- Splashes oil from a sump up to the bearings at the pulley end of a blower, at 1000 to 2000 rpm.
- Datum: the shaft's axis, and the face of the spacer that it sits against.
- Shaft: 39.98 diameter, plain. A spacer on one side and a sleeve on the other, both 50 in outside diameter, clamp it endways.
- Oil level: 60 below the axis.
- Nearest side wall of the cover: 84 from the axis.
- A parallel shaft 135 away carries another disc, 148 in diameter. It ends 4 mm before the datum face. Beyond that face the other shaft carries parts of up to 25 radius.
- Only splash loads; warm gear oil.
- 400 needed a year.

The job needs only a flat disc that dips into the oil. At 148 mm diameter it reaches 14 mm below the surface, and clears the cover's nearest wall by 10 mm. It overlaps the disc on the other shaft, which is harmless because the two run in planes 4 mm apart.

The disc is 2 mm DC01 sheet, laser cut and deburred. Clamping between two 50 mm rings holds it, so it needs no hub or key, and the load is only splash. Oil protects the steel, so it has no coating.

The 40.2 mm bore slides over the 39.98 shaft and keeps the disc close to centre. Eight 14 mm holes lie on a 120 mm circle, and the lowest dips into the oil as it passes.

The part in CadQuery (millimetres):

```python
"""Drive slinger."""

import cadquery as cq

SLINGER_D = 148
DRIVE_SLINGER_BORE = 40.2
SLINGER_T = 2
SLINGER_CIRCLE, SLINGER_HOLE, SLINGER_HOLES = 120, 14, 8

result = (
    cq.Workplane("XY")
    .circle(SLINGER_D / 2)
    .circle(DRIVE_SLINGER_BORE / 2)
    .extrude(SLINGER_T)
    .cut(
        cq.Workplane("XY")
        .polarArray(SLINGER_CIRCLE / 2, 0, 360, SLINGER_HOLES)
        .circle(SLINGER_HOLE / 2)
        .extrude(SLINGER_T)
    )
)
```
